A drone's stabilised camera, 84 g of moving parts, hangs from this piece under the body's deck, isolated from rotor vibration. Take the yaw axis at the motor's top face as datum. The Ø21 motor has an Ø18 top face with three M1.6 threads on an 11 mm circle, and leads come up through its middle. Four rubber dampers with Ø4 necks and Ø5.8 shoulders sit at 15 mm either side and 11 mm fore and aft; they grip a thickness of 1.3 mm and hold the deck's underside 9.7 mm above the datum. The deck is 1.3 mm thick, with Ø7 holes 14.5 mm either side. If the dampers tear, the camera must stay on the aircraft, and in normal flight nothing may touch the deck. We build 5,000 a year.

The piece must stay stiff under the motor yet survive a jerk when a damper tears, so I mould it in polycarbonate, 1.3 mm thick to suit the damper necks. Four arms, 7.6 mm wide, run from a Ø22 middle to the dampers and leave 1.8 mm around each Ø4 hole. A ring rib stands 1.8 mm high outside the motor's screw heads and stiffens the seat.

Two posts rise through the deck's Ø7 holes to 12.5 mm above the datum. At Ø4 they have 1.5 mm of room all round for the camera to sway. They end 1.5 mm above the deck, where wide-headed screws go into cored holes. A head wider than 7 mm cannot follow the post down, so the plate drops only 1.5 mm at the posts. The camera's weight lies ahead of them, so if all four dampers tear it also tips forward until it hangs below the heads.

A Ø5 hole passes the leads. With a flat underside and everything else rising from it, the mould needs no slides.

The model, in FreeCAD:

```python
"""Gimbal plate."""

import math
import FreeCAD as App
import Part
from FreeCAD import Vector

SIDES = (1, -1)
PILOT = 1.6
BOSS_D = 4.0
DECK_Z = 59.2
DECK_T = 1.3
YAW_Y = -70
GIMBAL_MOTOR_L = 8.5
STATOR_BOLT_R = 5.5
GIMBAL_BOLTS = (90, 210, 330)
BRIDGE_Z = (35.5, 41)
PLATE_Z, PLATE_T = BRIDGE_Z[1] + GIMBAL_MOTOR_L, 1.3
DAMPER_NECK_D = 4
CATCH_X = 14.5
CATCH_TRAVEL = 1.5
GIMBAL_DAMPERS = [(s * 15, YAW_Y + y) for s in SIDES for y in (-11, 11)]


def slope(angle):
    return math.tan(math.radians(angle))


def polar(radius, angle):
    return radius * math.cos(math.radians(angle)), radius * math.sin(math.radians(angle))


def both(point):
    return [(s * point[0], *point[1:]) for s in SIDES]


def peg(x, y, z0, z1, d, draft):
    """A boss or cored hole of diameter d at z0 that widens toward z1."""
    high = abs(z1 - z0)
    return Part.makeCone(d / 2, d / 2 + high * slope(draft), high, Vector(x, y, z0), Vector(0, 0, z1 - z0))


def pilot(x, y, mouth_z, end_z, d=PILOT):
    """The cored hole for a thread-forming screw."""
    return peg(x, y, mouth_z, end_z, d + 0.1, -0.6)


def arm(x, y, width):
    """A round-ended arm of the plate from the centre to x, y."""
    length, r = math.hypot(x, y), width / 2
    a, b = Vector(0, -r, 0), Vector(length, -r, 0)
    c, d = Vector(length, r, 0), Vector(0, r, 0)
    edges = [
        Part.LineSegment(a, b).toShape(),
        Part.Arc(b, Vector(length + r, 0, 0), c).toShape(),
        Part.LineSegment(c, d).toShape(),
        Part.LineSegment(d, a).toShape(),
    ]
    solid = Part.Face(Part.Wire(edges)).extrude(Vector(0, 0, PLATE_T))
    return solid.rotated(Vector(0, 0, 0), Vector(0, 0, 1), math.degrees(math.atan2(y, x)))


def hole(x, y, radius):
    """A hole through the plate."""
    return Part.makeCylinder(radius, PLATE_T + 2, Vector(x, y, -1))


CATCHES = both((CATCH_X, YAW_Y))


def bolt_circle(radius):
    return [polar(radius, a) for a in GIMBAL_BOLTS]


CATCH_Z = DECK_Z + DECK_T + CATCH_TRAVEL

top = CATCH_Z - PLATE_Z
plate = Part.makeCylinder(11, PLATE_T)
plate = plate.multiFuse([arm(x, y - YAW_Y, 7.6) for x, y in CATCHES + GIMBAL_DAMPERS]).removeSplitter()

ring_base = Vector(0, 0, PLATE_T - 0.2)
ring = Part.makeCone(10.2, 10.1, 2, ring_base).cut(Part.makeCone(9, 9.1, 2, ring_base))
bosses = [peg(x, 0, top, PLATE_T - 0.2, BOSS_D, 0.55) for x, _ in CATCHES]
plate = plate.multiFuse([ring] + bosses).removeSplitter()

holes = [pilot(x, 0, top, PLATE_T + 1) for x, _ in CATCHES]
holes += [hole(x, y - YAW_Y, DAMPER_NECK_D / 2) for x, y in GIMBAL_DAMPERS]
holes += [hole(x, y, 0.9) for x, y in bolt_circle(STATOR_BOLT_R)]
holes.append(hole(0, 0, 2.5))
plate = plate.cut(Part.makeCompound(holes))

result = plate.removeSplitter()
Part.show(result)
```
